Where a robot's shoulder shaft leaves its oil-filled gear case, one piece must carry the shaft seal and back up the bearing's outer race. Measure from the case's machined face, outward positive. The case has a 95 mm bore, six M5 threads on a 124 mm circle from 0° and an O-ring in its own face groove at 106.5 mm diameter. The race, 95 mm outside, ends at -5 mm, and its roller cage needs an 86 mm opening. The shaft's seal track is 80 mm, for a bought seal 80 × 110 × 10 mm. The swinging arm passes at +18 mm. A zero mark is needed at 170°, counted clockwise as seen from the arm, facing one on the arm. The bearing's preload pushes outward; water jets strike from outside. Production takes 1200 a year.

All the working surfaces share one axis, so I turn the ring from 6061-T6 tube and anodise it against washing water. Its 94.97 mm spigot goes 5 mm into the case, centres the seal and stops the race. The 86 mm bore behind leaves the cage free.

The flange is 15 mm thick, 3 mm short of the arm. That depth holds the 10 mm seal in a 110 mm bore and still leaves a shoulder behind it. The M5 heads sink into counterbores 9.5 mm wide and 5.5 mm deep, so nothing stands toward the arm. With an outside of 138 mm, 2.25 mm of metal remains on both sides of each counterbore.

The back face is plain, since the case holds the O-ring. A notch 3.2 mm wide and 1.5 mm deep marks zero.

The model, in build123d:

```python
"""Seal ring. z runs from the arm into the case, whose machined face is z = 72; the flange's outer face is z = 57."""

import math
from collections import namedtuple
from build123d import *

Round = namedtuple("Round", "outside inside grooves", defaults=[(), ()])  # start z, then (d, to z) or (d, to d, to z); grooves: (d, from z, to z)
Holes = namedtuple("Holes", "plane spots d depth kind fine", defaults=[0])  # kind: drill, through, tap, tap through, ream, ream through, bore, flat; fine: a fine thread's pitch
Mark = namedtuple("Mark", "plane length depth", defaults=[1.5])  # a zero notch, from its plane's origin along x


def polar(r, angle, centre=(0, 0)):
    return centre[0] + r * math.cos(math.radians(angle)), centre[1] + r * math.sin(math.radians(angle))


def circle_of(count, diameter, start=0, centre=(0, 0)):
    return [polar(diameter / 2, start + 360 * k / count, centre) for k in range(count)]


def below(z):
    """A face that looks down; its y runs the other way."""
    return Plane((0, 0, z), (1, 0, 0), (0, 0, -1))


def radial(r, angle, z):
    """A face that looks down, with x away from the axis."""
    return Plane((*polar(r, angle), z), polar(1, angle), (0, 0, -1))


PITCH = {3: 0.5, 4: 0.7, 5: 0.8, 6: 1, 8: 1.25, 10: 1.5, 12: 1.75, 16: 2, 20: 2.5}
CLEAR = {3: 3.4, 4: 4.5, 5: 5.5, 6: 6.6, 8: 9, 10: 11, 16: 17.5}
LEAD = 0.5  # lead-in on shafts and bores
MARK = 3.2  # width of the notches that face each other at each axis's zero
ARM_ZERO = 10
CAGE_ROOMS = {"32004": (37, 3), "32005": (41, 3), "32008": (61, 4), "32012": (86, 4)}  # the bore of each cup's shoulder, and the room behind the cup
RING_FACE = 57
BOSS_FACE = 72
SEAL_RING = Round((RING_FACE, (138, BOSS_FACE), (94.97, 77)), (RING_FACE, (110, 67), (CAGE_ROOMS["32012"][0], 77)))
RING_MARK = Mark(radial(58.5, 180 - ARM_ZERO, RING_FACE), 13)
RING_SCREWS = circle_of(6, 124)
SEAL_RING_HOLES = (Holes(below(RING_FACE), RING_SCREWS, 9.5, 5.5, "flat"), Holes(below(RING_FACE), RING_SCREWS, CLEAR[5], 15, "through"))


def lands(steps):
    z, points = steps[0], []
    for *d, end in steps[1:]:
        points += [(d[0] / 2, z), (d[-1] / 2, end)]
        z = end
    return [p for k, p in enumerate(points) if k == 0 or p != points[k - 1]]


def contour(piece, edge=LEAD, rim=0):
    """A turned piece's half section as (r, z), anticlockwise, its square outside corners chamfered, but for those of a toothed rim."""
    outside = lands(piece.outside)
    points = outside + (lands(piece.inside) if piece.inside else [(0, outside[0][1]), (0, outside[-1][1])])[::-1]
    out = []
    for before, p, after in zip(points[-1:] + points[:-1], points, points[1:] + points[:1]):
        a, b = Vector(before) - Vector(p), Vector(after) - Vector(p)
        size = min(edge, a.length / 2.5, b.length / 2.5)
        if p[0] and p[0] != rim / 2 and abs(a.dot(b)) < 1e-6 and a.cross(b).Z < 0 and size >= 0.2:
            out += [tuple(Vector(p) + way.normalized() * round(size, 1))[:2] for way in (a, b)]
        else:
            out.append(p)
    return out


def profile(points):
    with BuildSketch(Plane.XZ) as sketch:
        Polygon(*points, align=None)
    return sketch.sketch


def half_section(piece, edge=LEAD):
    with BuildSketch(Plane.XZ) as sketch:
        Polygon(*contour(piece, edge), align=None)
        for d, z0, z1 in piece.grooves:
            with Locations((d / 2, z0)):
                Rectangle(10, z1 - z0, align=Align.MIN, mode=Mode.SUBTRACT)
    return sketch.sketch


def thread_pitch(holes):
    return holes.fine or PITCH[holes.d]


def core_depth(holes):
    return holes.depth + 2 * thread_pitch(holes) if holes.kind == "tap" else holes.depth + 1.5 * (holes.kind == "ream")


def drilled(*groups):
    """What drills, taps, reamers and boring bars take out. Threads stand at their major diameter."""
    solids = []
    for holes in groups:
        r, depth, point = holes.d / 2, holes.depth, math.tan(math.radians(20))
        lead = LEAD if holes.kind in ("bore", "ream", "ream through") else 0
        shape = [(0, 0), (r + lead, 0), (r, -lead)][: 2 + bool(lead)] + [(r, -depth)]
        if holes.kind in ("tap", "ream"):
            core = r - (thread_pitch(holes) / 2 if holes.kind == "tap" else 0.1)
            shape += [(core, -depth), (core, -core_depth(holes)), (0, -core_depth(holes) - core * point)]
        else:
            shape += [(0, -depth - r * point * (holes.kind == "drill"))]
        tool = Solid.revolve(profile(shape).face(), 360, Axis.Z)
        solids += [tool.moved(holes.plane.location * Pos(*spot)) for spot in holes.spots]
    return solids


def notch(mark):
    with BuildPart() as cut:
        with BuildSketch(mark.plane):
            SlotCenterPoint((mark.length / 2, 0), (0, 0), MARK)
        extrude(amount=-mark.depth)
    return cut.part


def turned(piece, *holes, edge=LEAD, cuts=()):
    with BuildPart() as part:
        revolve(half_section(piece, edge), Axis.Z)
        if holes or cuts:
            add([*drilled(*holes), *cuts], mode=Mode.SUBTRACT)
    return part.part


result = turned(SEAL_RING, *SEAL_RING_HOLES, cuts=[notch(RING_MARK)])
```
